A clamped connection in a robot arm has to be covered, so that dust and splashes stay out and fingers meet a smooth surface.
- The clamp is 113 mm across and 10.5 mm wide, split at two places, with screw heads sunk in it.
- Beside it, one link has a closed band 1.5 mm wide, also 113 mm across.
- The space for the cover is 12.5 mm long, between a shoulder 115 mm across on one link and one 114 mm across on the other.
- The cover is fitted by hand after the clamp is tightened, and comes off for service without tools.
- Surroundings: welding shop, oil, grinding dust, IP54.
- 10,000 a year.

An endless rubber band does this without any fastener. NBR stands the oil, and moulding gives a ring with no joint.

Being endless, it must be slipped over one of the links before the two are joined, and wait there until the clamp is tight. For service it is pushed back onto that link by hand, which bares the clamp. It doesn't come off the arm that way: to replace a torn ring, the clamp has to be opened with a hex key and the links parted, so the need for removal without tools is met only for reaching the clamp. To meet it in full, the ring must be moulded open, with ends that overlap within the wall and button together by hand. Stretched by 1 %, its 31 mm² of rubber (about 5 N/mm²) pulls on the buttons with less than 2 N, but the overlap is a seam that the endless ring doesn't have, and must be tested for IP54.

The bore is 111.8 mm, about 1 % under its seat, so the ring grips the closed band and the clamp. To pass the 115 mm shoulder it stretches by only 3 %, which a hand manages.

It is moulded 13 mm wide for a space of 12.5 mm. The 0.5 mm of squeeze presses its edges on both shoulders, which matters on the side where there is no closed band to seal on.

The wall is 2.4 mm. Fitted, the ring stands slightly proud of both links, and its outer edges are rounded by 0.5 mm.

The model, in CadQuery:

```python
"""Large flat ring."""

import cadquery as cq

BAND_STRETCH, BAND_SQUEEZE = 0.01, 0.5  # share of a flat ring's bore; what it presses on the shoulders of a fixed connection
NECK_WIDTH = 5.5
BAND_LAND = 1.5  # beyond a large clamp its rubber ring seals on a closed land, and stands on a shoulder
clamp_r, band_r = 56.5, 58.3

band_bore = round(clamp_r * (1 - BAND_STRETCH), 1)  # as moulded, before it is stretched on
width = 2 * NECK_WIDTH + BAND_LAND

result = (
    cq.Workplane("XY")
    .circle(band_r)
    .extrude(width + BAND_SQUEEZE)
    .edges("%CIRCLE")
    .fillet(0.5)
    .faces(">Z")
    .workplane()
    .hole(2 * band_bore)
)
```
